A tilting welding turntable swings between two side frames. This part is the right frame's wall, from its foot to the tilt pivot. Positions are from the tilt axis, 430 mm above the floor.

- Foot: a 55 mm square tube, its top 369 below the axis.
- Pivot boss, outside: 46 mm spigot, four M6 screws on a 72 mm circle.
- Tie rods, inside: M10 ends, 308 below, at 30 in front and 125 behind.
- Tilt-gear block, inside: centred 40.6 behind and 100.4 below, on a line rising 22 degrees rearward. It has four M8 threads, 114 along by 32 across, and an 8 mm dowel 61 up the line.
- Loads: 2.1 kN down at the pivot with the table level; with it vertical, 4.05 kN along the block's line, 26 mm inboard of the wall, and about as much the other way at the pivot.
- The table's back, 102 from the axis, swings from level to vertical toward the front and must pass.
- 300 a year.

The wall must hold a gear force that acts 26 mm beside it, so sideways stiffness matters more than strength. I laser-cut it from 6 mm S355 and fold both long edges outward to 28 mm over all. The folds make it about twelve times as stiff sideways as the flat sheet, and they still land on the flat top of the foot tube.

The wall is 270 mm deep, from 90 in front of the axis to 180 behind. With the table vertical, its back passes the front edge by 12 mm. A square top corner, 90 forward and 81 up, would reach 121 mm from the axis and strike the table, so the top slopes away there.

The M6 holes are tapped straight into the 6 mm web. The block's screw holes are 9 mm, which lets the block swing about its close-fitting dowel hole to set the gear mesh. That hole is reamed to 8 E7, since the laser can't hold such a fit.

CAD program (CadQuery, mm):

```python
"""Right upright. The web's inner face lies in XY: x runs rearward, y up from the floor, z outward. The tilt axis is at x = 0, y = 430.

Places named (y, z) are rearward and up, and are drawn at (x, y).
"""

import math
import cadquery as cq

PIVOT_Z = 430  # tilt axis above the floor
TUBE = 55
SHEET = 6  # the wall's thickness
SHEET_R = 7.5  # inside radius of its folds
EDGE_BREAK = 0.3  # on cut edges that a hand meets
FOOT_TOP = SHEET + TUBE
UPRIGHT_FRONT, UPRIGHT_REAR, UPRIGHT_TOP = -90, 180, 511
UPRIGHT_LIP = 28  # folded edges, over all
FRONT_LIP_TOP, LIP_CUT, LIP_R = 413, (11, 18), 4
SLOPE_END = -15  # where the top falls away, to clear the table
ROD_Z = 122
ROD_Y = (-30, 125)
BOSS_SPIGOT_D = 46
BOSS_PCD = 72
DOWEL_FREE = 8.03
MODULE = 2
TEETH = 96
WORM_PITCH_D = 24
HELIX = math.degrees(math.asin(MODULE / WORM_PITCH_D))  # under 5 degrees
SECTOR_R = MODULE * TEETH / 2 / math.cos(math.radians(HELIX))
CENTRES = SECTOR_R + WORM_PITCH_D / 2
WORM_RISE = 22
BLOCK_SCREWS = 32
BLOCK_SCREW_AT = 57
BLOCK_DOWEL_AT = 61
CLEAR = {3: 3.4, 4: 4.5, 5: 5.5, 6: 6.6, 8: 9, 10: 11}


def polar(r, angle):
    return r * math.cos(math.radians(angle)), r * math.sin(math.radians(angle))


def grid(at, spacing):
    return [(at[0] + i * spacing[0] / 2, at[1] + j * spacing[1] / 2) for i in (-1, 1) for j in (-1, 1)]


def folded_block(width, length, depth, r):
    """A block along y, standing on XY, with its two long lower edges rounded."""
    return (
        cq.Workplane("XY")
        .box(width, length, depth, centered=(True, False, False))
        .edges("|Y and <Z")
        .fillet(r)
    )


def on_worm_line(along, across):
    """(y, z) of a place along the tilt worm from the mesh, and across it toward the pivot."""
    c, s = polar(1, WORM_RISE)
    return along * c + (CENTRES - across) * s, PIVOT_Z + along * s - (CENTRES - across) * c


BLOCK_THREADS = grid((0, 0), (2 * BLOCK_SCREW_AT, BLOCK_SCREWS))
BLOCK_HOLES = [on_worm_line(*p) for p in BLOCK_THREADS]
BLOCK_DOWEL = on_worm_line(BLOCK_DOWEL_AT, 0)

depth, bend = UPRIGHT_REAR - UPRIGHT_FRONT, SHEET + SHEET_R
middle = (UPRIGHT_FRONT + UPRIGHT_REAR) / 2
length = UPRIGHT_TOP - FOOT_TOP

# A folded U
inside = folded_block(depth - 2 * SHEET, length, UPRIGHT_LIP - SHEET, SHEET_R).translate((0, 0, SHEET))
side = folded_block(depth, length, UPRIGHT_LIP, bend).cut(inside).translate((middle, FOOT_TOP, 0))

slope = [(UPRIGHT_FRONT, FRONT_LIP_TOP), (UPRIGHT_FRONT + bend, FRONT_LIP_TOP), (SLOPE_END, UPRIGHT_TOP), (UPRIGHT_FRONT, UPRIGHT_TOP)]
side = side.cut(cq.Workplane("XY").polyline(slope).close().extrude(UPRIGHT_LIP, both=True))

tip = [(FRONT_LIP_TOP, UPRIGHT_LIP - LIP_CUT[0]), (FRONT_LIP_TOP, UPRIGHT_LIP), (FRONT_LIP_TOP - LIP_CUT[1], UPRIGHT_LIP)]
side = side.cut(
    cq.Workplane("YZ", origin=(UPRIGHT_FRONT, 0, 0)).polyline(tip).close().extrude(bend, both=True)
)

side = side.edges("|X").edges(">Y").edges(">Z").fillet(LIP_R)
side = side.edges("|Y").edges(">Z").chamfer(EDGE_BREAK)  # along the lips, and on over the top

# Holes of the web
side = (
    side.copyWorkplane(cq.Workplane("XY", origin=(0, 0, SHEET)))
    .pushPoints([(0, PIVOT_Z)])
    .hole(BOSS_SPIGOT_D + 0.3)
    .pushPoints([(y, ROD_Z) for y in ROD_Y])
    .hole(CLEAR[10])
    .pushPoints(BLOCK_HOLES)
    .hole(CLEAR[8])
    .pushPoints([BLOCK_DOWEL])
    .hole(DOWEL_FREE)
    .center(0, PIVOT_Z)
    .polarArray(BOSS_PCD / 2, 45, 360, 4)
    .hole(6)  # M6
)

result = side
```
